- Hangs inside a robot's hollow swivel and turns a plastic cable disc at its foot along with the turret. Two cable bundles are tied along it.
- Datum: swivel axis, with z from the robot's sole. Top: under a 3 mm steel hanger at z = 230. Foot: on the disc's upper face at z = 49. It is screwed to both.
- It passes through a fixed tube of 40 mm bore on the axis.
- The bundles take up a 16 mm circle at (8.5, 4.5) and a 14.5 mm circle at (-9, 4).
- It carries the disc, 0.3 kg, and part of the coils. Allow 3 N·m for their drag.
- Swivel: 340°, in a dry, closed room.
- We need 4,000 a year.

With both bundles in the tube, the space left is a flat segment on one side. A 20 by 10 mm bar centred 10 mm off the axis fits it: its far corners lie at radius 18.0, so 2 mm stay free to the tube's wall.

The bar is 181 mm long, which is the distance between hanger and disc. A drag of 3 N·m gives about 6 MPa and a twist of 0.3°, so aluminium is ample, and it saws and taps quickly. Standard flat bar needs no milling on its sides.

Each end has two M5 threads, 14 mm deep and 11 mm apart. A single screw could turn loose under a drag that reverses with every swing. The pair takes it as 3/0.011 = 270 N each, and leaves 2 mm of metal outside the threads.

The model, in CadQuery:

```python
"""Harness stem."""

import cadquery as cq

PITCH = {3: 0.5, 4: 0.7, 5: 0.8, 6: 1, 8: 1.25, 10: 1.5, 12: 1.75, 16: 2}

STEM = (20, 10)
STEM_Y = -10
DISC_Z = 44
DISC_T = 5
STEM_SCREWS = [(11 / 2, STEM_Y), (-11 / 2, STEM_Y)]
HANGER_Z = 230


def cutter(d, depth):
    """What one tapped hole takes away, under z = 0."""
    top = 0.5
    core, drilled = d - PITCH[d], depth + 2 * PITCH[d]
    return (
        cq.Workplane("XZ")
        .polyline([
            (0, top),
            (d / 2, top),
            (d / 2, -depth),
            (core / 2, -depth),
            (core / 2, -drilled),
            (0, -drilled - 0.18 * core),
        ])
        .close()
        .revolve(360, (0, 0, 0), (0, 1, 0))
    )


part = (
    cq.Workplane("XY", origin=(0, STEM_Y, DISC_Z + DISC_T))
    .rect(*STEM)
    .extrude(HANGER_Z - DISC_Z - DISC_T)
)

tap = cutter(5, 14)
tap_up = tap.rotate((0, 0, 0), (1, 0, 0), 180)
for x, y in STEM_SCREWS:
    part = part.cut(tap.translate((x, y, HANGER_Z)))
    part = part.cut(tap_up.translate((x, y, DISC_Z + DISC_T)))

result = part
```
